- Upright hinge pin for a drone's folding arm, turned by hand through 128 degrees a few times a day.
- It passes two aluminium lugs with reamed 6 mm holes. Their outer faces are 34 mm apart, their inner faces 22.6 mm.
- Between them the arm's knuckle turns on two plain plastic bushes of 6 mm bore; the middles of their seats in it are 13 mm apart.
- With the arm open, a lock nut carries the flight loads. Unlocked, the pin alone holds up the arm: 1.75 kg at 567 mm from the pivot and 0.4 kg at about 300 mm.
- The lock nut's edge comes within 11 mm of the pin's axis.
- The lugs must not be squeezed together.
- A dealer must be able to remove it with hand keys.
- Fertiliser and wash water; 12,000 a year.

The unlocked arm hangs on the pin with about 11 N m. Across the lugs, 28.3 mm between their middles, that is 390 N a side. Where the bush loads the pin, 7.7 mm further in, it bends with 3 N m: some 140 MPa in a 6 mm section. Stainless 420 carries that and stands fertiliser better than plain steel.

It is turned from bar to 5.96 mm, an easy fit in the reamed holes. The 10 mm head stays clear of the lock nut.

The other end is closed by an M4 screw and washer in a thread 7 mm deep. The shank is 34.3 mm long, a little more than the lugs. So the washer tightens on the pin's end and the lugs stay free.

A smooth pin would spin with the screw, so its head has a hexagon socket for a 3 mm key.

The model, in build123d:

```python
"""Pivot pin. A barrel pin, closed by an M4 screw while a key holds its head; z = 0 is under its head."""

from build123d import *

PIVOT_D = 6
LUG_OUT = 17
PIN_HEAD_D, PIN_HEAD_H, PIN_PLAY, PIN_BREAK, PIN_THREAD, PIN_DRILL = 10, 2, 0.04, 0.3, 7, 9
PIN_SOCKET, PIN_SOCKET_DEPTH, PIN_PILOT, PIN_PILOT_DEPTH = 3.05, 2.5, 3.1, 3  # a socket for a 3 mm hexagon key, as in ISO 4762, and its pilot hole with room for the chips


def turned(profile, axis=Axis.Z):
    """A half section revolved: (r, z) about Z, or (x, r) about X."""
    with BuildPart() as body:
        with BuildSketch(Plane.XZ):
            Polygon(*profile, align=None)
        revolve(axis=axis)
    return body.part


PIN_L = 2 * LUG_OUT + 0.3

r, head, pilot = (PIVOT_D - PIN_PLAY) / 2, PIN_HEAD_D / 2, PIN_PILOT / 2
with BuildPart() as pin:
    add(turned([(0, PIN_HEAD_H), (head - PIN_BREAK, PIN_HEAD_H), (head, PIN_HEAD_H - PIN_BREAK), (head, 0), (r, 0), (r, PIN_BREAK - PIN_L), (r - PIN_BREAK, -PIN_L), (0, -PIN_L)]))
    add(Pos(0, 0, -PIN_L) * turned([(0, 0), (2.15, 0), (2, 0.15), (2, PIN_THREAD), (1.65, PIN_THREAD), (1.65, PIN_DRILL), (0, PIN_DRILL + 1)]), mode=Mode.SUBTRACT)
    add(Pos(0, 0, PIN_HEAD_H) * turned([(0, 0), (pilot, 0), (pilot, -PIN_PILOT_DEPTH), (0, -PIN_PILOT_DEPTH - 0.6 * pilot)]), mode=Mode.SUBTRACT)
    with BuildSketch(Plane.XY.offset(PIN_HEAD_H)):
        RegularPolygon(PIN_SOCKET / 2, 6, major_radius=False)
    extrude(amount=-PIN_SOCKET_DEPTH, mode=Mode.SUBTRACT)

result = pin.part
```
